- The moving body of an open ball-screw axis: it runs on balls in a steel U-rail, is driven by the screw, and carries the payload.
- Datum: sole of the rail (z = 0), its middle (y = 0).
- Rail channel 64 wide, floor at z = 12. One row of 4.763 mm balls each side, centred at y = ±31.5, z = 23, bearing at 45 degrees up and down.
- End caps turn each row inward on a 5 mm radius. Four M2.5 hold each cap, at y = ±24.5, z = 30.5 and y = ±18.5, z = 17; two 2.85 mm pegs, 2.5 long, place it at y = ±27, z = 37.
- A plastic seal on each side roofs the slot between carriage and rail. Two M2 hold it, 64 apart at z = 40.5.
- Screw: 16 mm, lead 8, right-handed, axis at z = 31; 3.175 mm balls on a 16.6 mm circle. No room for a separate flanged nut.
- Payload: 40 kg on four M6 in a 46 mm square, face at most 55 above the sole. Thrust 900 N and pitching moment 104 N m at work; about 3 kN of thrust in a run into an end stop.
- The customer fixes a switch flag with M3.
- The shop cannot grind ball-screw threads.
- 6,000 a year.

Guide block and nut become one body, 76 long, 62 wide and reaching from z = 13 to 46. It is drop-forged in 16MnCr5 and milled. The helix is cut while the steel is soft; after case-hardening the guide grooves are ground and the tracks lapped. This gives hard tracks on a tough core without thread grinding.

The ball track runs about 5.7 turns, so some 90 balls share the thrust, about 10 N each at work and 33 N in an end stop. At each end a drop-shaped pocket, about 14.6 deep, takes a deflector that leads the balls into a 3.7 mm return hole. The guide balls return through 5.2 mm holes at y = ±21.5, twice the turning radius inside their grooves. Conical mouths lead them in under load.

On top, a strip 26 wide is sunk 0.5 mm, and two pockets for the flag are 2 deep. The payload so rests on four pads round the M6 threads.

CAD program (CadQuery, mm):

```python
"""Carriage. Guide block and ball nut in one body."""

from math import acos, atan, cos, degrees, pi, radians, sin, sqrt, tan
import cadquery as cq

UP = (0, 0, 1)
TAIL = (1, 0, 0)
MOTOR = (-1, 0, 0)
BACK = (0, 1, 0)
FRONT = (0, -1, 0)
SIDES = (1, -1)
PITCH = {2: 0.4, 2.5: 0.45, 3: 0.5, 4: 0.7, 5: 0.8, 6: 1}
DRILL_POINT = 140
EDGE = 0.5  # lead-ins and broken edges
MOUTH = 0.3
LEAD = 8
BALL_CIRCLE_R = 8.3
ARCH_R, ARCH_GAUGE = 1.75, 3.18  # gothic arch of the ball track; the balls are picked by size to take up the backlash
LEAD_ANGLE = atan(LEAD / (2 * pi * BALL_CIRCLE_R))
ARCH_ACROSS, ARCH_ALONG = ((ARCH_R - ARCH_GAUGE / 2 / slant) / sqrt(2) for slant in (1, cos(LEAD_ANGLE)))  # from a ball's centre to a flank's
AXIS_Z = 31
PATTERN = 46
GUIDE_BALL, RACE_Y, RACE_Z = 4.763, 31.5, 23
RACE_GAUGE, RACE_DEPTH, RACE_RELIEF = 4.77, 2.8, 1  # across the flanks; balls are picked by size for the preload
RACE_R = 0.52 * GUIDE_BALL  # gothic arches: by ISO 14728-2 the guide bears 45 kN at rest, and 550 N m in pitch
RACE_OFFSET = (RACE_R - RACE_GAUGE / 2) / sqrt(2)  # from a ball's centre to a flank's, across and up
RACE_MOUTH_D, RACE_MOUTH_ANGLE = 6, 60  # leads the balls from the turn in under load
RACE_MOUTH_DEPTH = RACE_MOUTH_D / 2 / tan(radians(RACE_MOUTH_ANGLE / 2))
TURN_R, GUIDE_PASSAGE = 5, 5.2
RETURN_Y = RACE_Y - 2 * TURN_R
CARRIAGE_L, CARRIAGE_W, CARRIAGE_BOTTOM, CARRIAGE_TOP, CARRIAGE_CHAMFER = 76, 62, 13, 46, 1
TOP_RELIEF_W, TOP_RELIEF = 26, 0.5
FLAG_L, FLAG_Y, FLAG_DEPTH, FLAG_R = 24, 13, 2, 4.5  # pockets for a sensor flag
NUT_BORE, NUT_RETURN_R, NUT_RETURN_ANGLE, NUT_RETURN_D = 17.5, 13.5, -45, 3.7
NUT_PASSAGE, NUT_BEND_R, POCKET_R, LOBE_R = 3.5, 3, 11.5, 4.5
EXIT_ANGLE = degrees(acos(BALL_CIRCLE_R / NUT_RETURN_R))  # the balls leave the helix on the tangent to the return hole
CIRCUIT_TURNS = 6  # from the return hole round to it again
NUT_TURNS = CIRCUIT_TURNS - 2 * EXIT_ANGLE / 360
NUT_L = NUT_TURNS * LEAD
EXIT_RISE = (sqrt(NUT_RETURN_R**2 - BALL_CIRCLE_R**2) - NUT_BEND_R) * tan(LEAD_ANGLE / 2)  # they level out at the pocket's floor
POCKET_DEPTH = (CARRIAGE_L - NUT_L) / 2 - EXIT_RISE
PEG_HOLE_D = 3
PEG_L = 2.5
CAP_SCREWS = [(s * y, z) for y, z in ((24.5, 30.5), (18.5, 17)) for s in SIDES]  # above and below each ball turn
CAP_PEGS = [(s * 27, 37) for s in SIDES]
SEAL_SCREW_X = 32
SEAL_SCREW_Z = 40.5


def mirrored(half):
    """A whole section from its +y half; corners are (y, z), from the bottom up."""
    return half + [(-y, z) for y, z in reversed(half)]


def at_x(x, places):
    return [(x, y, z) for y, z in places]


CARRIAGE_SECTION = mirrored([(CARRIAGE_W / 2 - CARRIAGE_CHAMFER, CARRIAGE_BOTTOM), (CARRIAGE_W / 2, CARRIAGE_BOTTOM + CARRIAGE_CHAMFER),
                             (CARRIAGE_W / 2, CARRIAGE_TOP)])


class Holes:
    """Like holes in one face."""

    def __init__(self, kind, d, depth, way, at, through=False, mouth=MOUTH):
        self.kind = kind  # drill or tap
        self.d = d
        self.depth = depth  # from the face
        self.way = way  # out of the face
        self.at = at
        self.through = through
        self.mouth = mouth  # chamfer or countersink, a side


CARRIAGE_ENDS = ((CARRIAGE_L / 2, TAIL), (-CARRIAGE_L / 2, MOTOR))
CARRIAGE_HOLES = [
    Holes("tap", 6, 12, UP, [(a * PATTERN / 2, a * b * PATTERN / 2, CARRIAGE_TOP) for a in SIDES for b in SIDES], mouth=EDGE),
    Holes("tap", 3, 6, UP, [(0, s * PATTERN / 2, CARRIAGE_TOP - FLAG_DEPTH) for s in SIDES]),
    *(Holes("tap", 2, 5, way, [(s * SEAL_SCREW_X, way[1] * CARRIAGE_W / 2, SEAL_SCREW_Z) for s in SIDES], mouth=0.2) for way in (BACK, FRONT)),
    *(Holes("tap", 2.5, 7, way, at_x(x, CAP_SCREWS)) for x, way in CARRIAGE_ENDS),
    *(Holes("drill", PEG_HOLE_D, PEG_L + 1, way, at_x(x, CAP_PEGS)) for x, way in CARRIAGE_ENDS),
    *(Holes("drill", GUIDE_PASSAGE, CARRIAGE_L / 2, way, [(x, s * RETURN_Y, RACE_Z) for s in SIDES], True) for x, way in CARRIAGE_ENDS)]
NUT_PLANE = cq.Location(cq.Plane((0, 0, AXIS_Z), (0, cos(radians(NUT_RETURN_ANGLE)), sin(radians(NUT_RETURN_ANGLE))), TAIL))
NUT_ENDS = [NUT_PLANE * cq.Location((0, 0, 0), (1, 0, 0), turn) * cq.Location((0, 0, CARRIAGE_L / 2 - POCKET_DEPTH)) for turn in (0, 180)]


def polar(r, angle, z=0):
    return cq.Vector(r * cos(radians(angle)), r * sin(radians(angle)), z)


def turned(profile):
    """A solid of revolution about z from (radius, z) corners."""
    return cq.Workplane("XZ").polyline(profile).close().revolve(360, (0, 0, 0), (0, 1, 0)).val()


def drill(part, *patterns):
    """Cuts hole patterns into the part."""
    for holes in patterns:
        r = core = holes.d / 2
        depth = holes.depth
        profile = [(0, 0), (r + holes.mouth, 0), (r, -holes.mouth), (r, -depth)]
        if holes.kind == "tap":
            core -= PITCH[holes.d] / 2
            depth += 3 * PITCH[holes.d]
            profile += [(core, -holes.depth), (core, -depth)]
        profile.append((0, -depth if holes.through else -depth - core / tan(radians(DRILL_POINT / 2))))
        cutter = turned(profile)
        part = part.cut(cq.Compound.makeCompound([cutter.moved(cq.Location(cq.Plane(at, normal=holes.way))) for at in holes.at]))
    return part


def gothic_arches(workplane, r, across, along):
    """The room round a ball between two facing grooves: four flanks of radius r, whose centres lie beyond the ball's."""
    x, y = sqrt(r**2 - along**2) - across, sqrt(r**2 - across**2) - along
    u, v = r / sqrt(2) - across, r / sqrt(2) - along
    return (
        workplane.moveTo(x, 0)
        .threePointArc((u, v), (0, y))
        .threePointArc((-u, v), (-x, 0))
        .threePointArc((-u, -v), (0, -y))
        .threePointArc((u, -v), (x, 0))
        .close()
    )


def raceway(side):
    """Facing grooves of rail and carriage on one side: each ball bears on four flanks at 45 degrees."""
    plane = cq.Workplane("YZ", origin=(0, side * RACE_Y, RACE_Z))
    relief = cq.Workplane("YZ", origin=(0, side * RACE_Y, RACE_Z)).rect(2 * RACE_DEPTH, RACE_RELIEF).extrude(CARRIAGE_L / 2, both=True)
    return gothic_arches(plane, RACE_R, RACE_OFFSET, RACE_OFFSET).extrude(CARRIAGE_L / 2, both=True).union(relief)


def groove_turn(lead=LEAD):
    """One turn of the ball track, from +x at z = 0: each ball bears on screw and nut at 45 to 50 degrees."""
    plane = cq.Workplane("XZ", origin=(BALL_CIRCLE_R, 0, 0))
    helix = cq.Wire.makeHelix(lead, lead, BALL_CIRCLE_R)
    return gothic_arches(plane, ARCH_R, ARCH_ACROSS, ARCH_ALONG).sweep(helix, isFrenet=True).val()


def teardrop():
    """The deflector's outline: a ring round the screw with a lobe over the return hole."""
    centre = cq.Vector(NUT_RETURN_R, 0)
    angle = degrees(acos((POCKET_R - LOBE_R) / NUT_RETURN_R))
    start = polar(POCKET_R, angle)
    lobe = centre + polar(LOBE_R, -angle)
    return (
        cq.Workplane("XY")
        .moveTo(start.x, start.y)
        .threePointArc((-POCKET_R, 0), (start.x, -start.y))
        .lineTo(lobe.x, lobe.y)
        .threePointArc((NUT_RETURN_R + LOBE_R, 0), (lobe.x, -lobe.y))
        .close()
    )


def crossover():
    """The balls' way over a pocket's floor: off the helix along its tangent, then down into the return hole."""
    leave, hole = polar(BALL_CIRCLE_R, -EXIT_ANGLE), cq.Vector(NUT_RETURN_R, 0, 0)
    way = (hole - leave).normalized()
    bend = hole - way * NUT_BEND_R
    return [cq.Edge.makeTangentArc(leave - cq.Vector(0, 0, EXIT_RISE), way + cq.Vector(0, 0, tan(LEAD_ANGLE)), bend),
            cq.Edge.makeTangentArc(bend, way, hole - cq.Vector(0, 0, NUT_BEND_R))]


def crossover_groove():
    """The carriage's half of that way, open toward the deflector."""
    rise, bend = crossover()
    r = NUT_PASSAGE / 2
    along = rise.tangentAt(0)
    across = cq.Vector(*UP).cross(along)
    start = cq.Plane(rise.startPoint(), across, along)
    channel = (
        cq.Workplane(start)
        .moveTo(-r, 0)
        .threePointArc((0, -r), (r, 0))
        .close()
        .sweep(cq.Wire.assembleEdges([rise, bend]), transition="transformed")
    )
    above = cq.Wire.makePolygon([bend.endPoint(), cq.Vector(NUT_RETURN_R, 0, 1), start.toWorldCoords((0, 2)), rise.startPoint()])
    side = cq.Wire.assembleEdges([rise, bend, *above.Edges()])
    opening = cq.Workplane(cq.Plane(rise.startPoint(), along, across)).newObject([side]).toPending().extrude(r, both=True)
    return channel.union(opening).val()


turn, groove, pocket = groove_turn(), crossover_groove(), teardrop().extrude(POCKET_DEPTH).val()
mouth = turned([(0, 0), (RACE_MOUTH_D / 2, 0), (0, -RACE_MOUTH_DEPTH)])
return_hole = polar(NUT_RETURN_R, NUT_RETURN_ANGLE) + cq.Vector(0, AXIS_Z, 0)

part = (
    cq.Workplane("YZ")
    .polyline(CARRIAGE_SECTION)
    .close()
    .moveTo(0, AXIS_Z)
    .circle(NUT_BORE / 2)
    .moveTo(return_hole.x, return_hole.y)
    .circle(NUT_RETURN_D / 2)
    .extrude(CARRIAGE_L / 2, both=True)
)
for s in SIDES:
    part = part.cut(raceway(s))
    for x, way in CARRIAGE_ENDS:
        part = part.cut(mouth.moved(cq.Location(cq.Plane((x, s * RACE_Y, RACE_Z), (0, s, 0), way))))
for end in NUT_ENDS:
    part = part.cut(pocket.moved(end))
for k in range(CIRCUIT_TURNS + 1):  # cut soft, case-hardened, then lapped to size in place of thread grinding
    part = part.cut(turn.moved(NUT_PLANE * cq.Location((0, 0, (k - (CIRCUIT_TURNS + 1) / 2) * LEAD), (0, 0, 1), 180)))
for end in NUT_ENDS:
    part = part.cut(groove.moved(end))

top = cq.Workplane("XY", origin=(0, 0, CARRIAGE_TOP))
part = part.cut(top.rect(CARRIAGE_L, TOP_RELIEF_W).extrude(-TOP_RELIEF))
for s in SIDES:
    flag = (
        cq.Workplane("XY", origin=(0, s * CARRIAGE_W / 2, CARRIAGE_TOP))
        .rect(FLAG_L, CARRIAGE_W - 2 * FLAG_Y)
        .extrude(-FLAG_DEPTH)
        .edges("|Z")
        .fillet(FLAG_R)
        .faces("<Z")
        .edges()
        .fillet(EDGE)
    )
    part = part.cut(flag)

result = drill(part, *CARRIAGE_HOLES)
```
